Design the rod of a hydraulic cylinder that pulls on a robot's shoulder to balance the arm's weight.

- Piston end: the piston has a 36.02 mm socket, 10 mm deep, which must centre it on the rod. Behind the socket is an 18 mm web, which an M16 screw clamps.
- Other end: a bought rod end with an M24 stud, 36 mm long. Its shoulder lies 62 mm from the centre of its eye.
- From the piston's front face to the eye's centre: 411 mm.
- In between, the rod runs through a seal, a wiper and a bronze guide of 36.11 mm bore, over about 240 mm of stroke.
- Pull only: 36 kN in service, 52 kN on test.
- Stone dust gets past the outer gaiter now and then.
- Yearly number: 300.

Seals last only on a hard, smooth surface, so the rod is cut from hardened shaft steel and hard-chromed. Turning is then just facing, chamfering and tapping the ends.

The length is 411 − 62 + 10 = 359 mm: up to the rod end's shoulder, plus what enters the piston. The body is 36 mm, and 25 µm of chrome brings it to 36.05, which leaves 0.06 mm in the guide. The last 12 mm stay unplated: 10 mm enter the piston's socket, and 2 mm keep the chrome's edge clear of its mouth. The model still shows the bare rod, without the chrome or its limit.

Both ends have internal threads. So the full diameter runs through, and the rod can be pushed through its seals, M24 end first. A chamfer of 1 mm at 45° would be too short and steep there, and could nick the seal's lips. So that end has a lead-in 5 mm long at 15°, whose edge, left sharp in the model, is rounded and polished; that leaves a face 33.3 mm across for the rod end's shoulder. The M16 screw carries 36,000 / 157 = 229 MPa, easy for grade 10.9. The M24 thread is 42 mm deep for the 36 mm stud and leaves a 6 mm wall behind the lead-in: 52,000 / 565 = 92 MPa on test. As the rod only pulls, buckling doesn't count.

The model, in CadQuery:

```python
"""Piston rod."""

import math
import cadquery as cq

PITCH = {3: 0.5, 4: 0.7, 5: 0.8, 6: 1, 8: 1.25, 10: 1.5, 12: 1.75, 16: 2, 20: 2.5, 24: 3}  # ISO 261
POINT = math.tan(math.radians(31))  # a 118 degree drill point, per mm of radius

ROD_D = 36
PISTON_TO_EYE = 411
EYE_NECK = 62


def turned(points):
    """A solid of revolution about the x axis, from its (x, r) outline."""
    return cq.Workplane("XY").polyline(points).close().revolve(360, (0, 0), (1, 0))


def tapped(mouth, side, d, depth):
    """A tapped hole on the x axis, from its mouth; side is 1 if it runs along +x and -1 if along -x."""
    r, first = d / 2, (d - PITCH[d]) / 2
    deep = depth + 2 * PITCH[d]  # the drill that goes first
    outline = [(0, 0), (0, r), (depth, r), (depth, first), (deep, first), (deep + POINT * first, 0)]
    return turned([(mouth + side * x, y) for x, y in outline])


ROD_IN, PISTON_WEB = 10, 18  # the rod's end centres the piston in a socket, H7, which is bored in one chucking with the outside
ROD_LEAD, LEAD_ANGLE = 5, 15  # the M24 end goes first through the seals; the edge of its lead-in is rounded and polished
ROD_EDGE = 1
ROD_END = PISTON_TO_EYE - EYE_NECK
SCREW_M, SCREW_LENGTH = 16, 45

rod = turned([
    (-ROD_IN, 0),
    (-ROD_IN, ROD_D / 2 - ROD_EDGE),
    (-ROD_IN + ROD_EDGE, ROD_D / 2),
    (ROD_END - ROD_LEAD, ROD_D / 2),
    (ROD_END, ROD_D / 2 - ROD_LEAD * math.tan(math.radians(LEAD_ANGLE))),
    (ROD_END, 0),
])

piston_screw = tapped(-ROD_IN, 1, SCREW_M, SCREW_LENGTH - PISTON_WEB + 2 * PITCH[SCREW_M])
eye_thread = tapped(ROD_END, -1, 24, 42)

result = rod.cut(piston_screw).cut(eye_thread)
```
